A carton gripper has three safety hooks on one turning shaft. They swing under the carton's long edge in case the jaws slip. You are designing the hook.

Measure from the shaft's axis, looking along it, with the hook swung in. The shaft is 20 mm in diameter. A 10.2 mm hole runs through its axis, leaning 28° from vertical so that its lower end points toward the carton. The jaw's plate stands 28 to 34 mm toward the carton and ends 30 mm below the axis. The carton's side is at 34 mm and its underside 47 mm below the axis.

The hook should lie level under the carton and reach at least 35 mm in. When the shaft turns 123° outward, all of it must clear the underside's level. Allow 200 N down at the tip: a third of a 30 kg carton, doubled for shock. It rubs on cardboard in dusty halls. Yearly need: 450.

One bend in a 10 mm rod does the whole job. The rod fills the shaft's hole, where it is welded, and 304 stainless needs no paint that would rub off on cartons.

The hole already leans 28°, so a bend of 62° brings the toe level. The straight shank is 60 mm long: 20 in the shaft and 40 below it. With a 15 mm bend radius on the centreline, the toe's top lies 47 mm below the axis, right at the carton's underside. The shank passes the jaw's lower edge with over 5 mm to spare.

A 40 mm straight toe ends 43 mm under the carton. Swung out by 123°, the hook stands about 8 mm above the underside.

The highest stress is where the rod leaves the shaft, 72 mm from the tip's load: 200 x 72 / 98 mm³ = 147 MPa, against a yield of about 205.

The model, in OpenSCAD:

```openscad
// Hook, drawn with its shank upright along y and the carton toward -x.
//
// The origin is on the shaft's axis. Swung in, the hook is turned 28 degrees
// clockwise from here, seen from +z, and its toe lies level.

$fn = 96;

HOOK_SHAFT = 20;
HOOK_WIRE = 10;
HOOK_LEGS = [60, 40];
HOOK_BEND = 62;
HOOK_RADIUS = 15;

eps = 0.01;

// A straight length of wire from the origin along -y.
module leg(length) {
    rotate([90, 0, 0])
        cylinder(h = length, d = HOOK_WIRE);
}

module hook() {
    // shank
    translate([0, HOOK_SHAFT / 2, 0])
        leg(HOOK_LEGS[0] + eps);

    translate([-HOOK_RADIUS, HOOK_SHAFT / 2 - HOOK_LEGS[0], 0]) {
        // bend
        rotate([0, 0, -HOOK_BEND])
            rotate_extrude(angle = HOOK_BEND)
                translate([HOOK_RADIUS, 0])
                    circle(d = HOOK_WIRE);

        // toe
        rotate([0, 0, -HOOK_BEND])
            translate([HOOK_RADIUS, eps, 0])
                leg(HOOK_LEGS[1] + eps);
    }
}

hook();
```
